Between a shell's acrylic side wall and the optical case that slides along it there is a gap of 2.5 mm. Fill most of it with a guide that limits how far the case can swing sideways if it is knocked; runners below do the accurate guiding. The case's flat side begins 65 mm behind the shell's front face when withdrawn and 43 mm behind it when advanced. The guide must face it in both positions.

An M1.6 thread waits in the wall, 24 mm behind the front face and 33 mm above the shell's underside. Its screw has a head 3 mm wide and 1.6 mm high. The front wall's inner face lies 3 mm behind the front face. With the instrument on its side, up to 8 N could rest here. Ten a year, for indoor use.

Sheet 2 mm thick leaves 0.5 mm to the case: enough that it doesn't rub in normal running, and close enough to stop a swing. But cast sheet sold as 2 mm may be up to 0.6 mm thicker or thinner, and the thickest would jam the case. So measure the sheet, and cut the strip from a piece 1.8 to 2.2 mm thick, which leaves 0.3 to 0.7 mm. The strip is laser-cut from cast acrylic, so it can be cemented to an acrylic wall along its whole length, and 8 N is a light load for it. Anneal it after cutting, or the cement can craze its laser-cut edges.

It runs from 11 to 92 mm behind the front face, 81 mm in all. The withdrawn case still has 92 - 65 = 27 mm beside it, and the advanced one 49 mm.

The screw's head stands 1.6 mm off the strip, which is more than the gap, so it must stay out of the case's way. Its 1.8 mm hole lies 13 mm from the strip's front end, and the head ends 17.5 mm short of the advanced case. The strip is 3.2 mm high, just more than the head, with corners of 1 mm radius.

The model, in build123d:

```python
"""Guide strip. Origin on the wall's inner face, at the middle of the strip's front end; +X points to the rear, +Y up and +Z toward the case."""

from build123d import *

STRIP_X = 11
STRIP_L = 81
STRIP_H = 3.2
STRIP_T = 2
STRIP_SCREW_X, M1_6_CLEAR = 24, 1.8  # a nylon screw holds the strip's front end


def holes(places, d):
    with Locations(*places):
        Circle(d / 2, mode=Mode.SUBTRACT)


with BuildPart() as strip:
    with BuildSketch():
        RectangleRounded(STRIP_L, STRIP_H, 1, align=(Align.MIN, Align.CENTER))
        holes([(STRIP_SCREW_X - STRIP_X, 0)], M1_6_CLEAR)
    extrude(amount=STRIP_T)

result = strip.part
```
